The top of our truck's plastic front cover has an opening that needs a lid. Mechanics take it off first whenever they service the batteries.

The opening is 332 wide. It runs from the steel frame's front edge to 149 ahead of it, with front corners of radius 30. A notch 86 wide in the middle of its front edge lets a tiller's column through and stays open. Four steel sleeves, 10 in diameter, end 4 below the level where the lid's top should lie. They stand 146 either side of the middle, 43 and 103 ahead of the frame, and have M6 threads beneath them. The surrounding cover is ABS; its top falls from 3 above the lid's at the frame to 4 below it at the front.

The lid carries no load and is not a shelf. It is used indoors, and needs an even gap all round. 300 a year.

Flat, unloaded and 4 mm from sleeve to surface: this is a piece of sheet. I take 4 mm ABS, the same plastic as the cover round it, so that both grow alike with heat and the gap stays even. A CNC router cuts outline and holes without a mould or die. A laser would not do: it melts and chars ABS, and the fumes contain hydrogen cyanide.

The lid is 326 x 143, which leaves 3 mm to the opening's sides and front and to the frame. The front corners have a radius of 27, concentric with the opening's 30, so the gap keeps its width round the bend. The rear corners are nearly square, since they meet a straight steel edge.

Four 6.6 mm holes sit over the sleeves, and the M6 screws clamp the sheet against steel. Between the sleeves it spans 292 mm and would sag under a hand. As a lid that is acceptable, and I add no ribs.

The model, in CadQuery:

```python
"""Deck: the lid. x = 0 is its middle; the frame's front edge is at y = -212, and ahead is toward -y; z = 0 is the underside, on the sleeves."""

import cadquery as cq

SIDES = (-1, 1)

CLEAR = {3: 3.4, 4: 4.5, 5: 5.5, 6: 6.6, 8: 9, 10: 11, 12: 13.5}
SHELL_BACK = -215
DECK_X = 163
DECK_FRONT = -358
DECK_T = 4
DECK_CORNER = 27
DECK_SCREW_X, DECK_SCREW_YS = 146, (-255, -315)
DECK_SCREWS = [(s * DECK_SCREW_X, y) for s in SIDES for y in DECK_SCREW_YS]


def make_deck():
    return (
        cq.Workplane("XY")
        .center(0, (SHELL_BACK + DECK_FRONT) / 2)
        .rect(2 * DECK_X, SHELL_BACK - DECK_FRONT)
        .extrude(DECK_T)
        .edges("|Z and >Y")
        .fillet(3)
        .edges("|Z and <Y")
        .fillet(DECK_CORNER)
        .faces(">Z")
        .workplane(origin=(0, 0, 0))
        .pushPoints(DECK_SCREWS)
        .hole(CLEAR[6])
    )


result = make_deck()
```
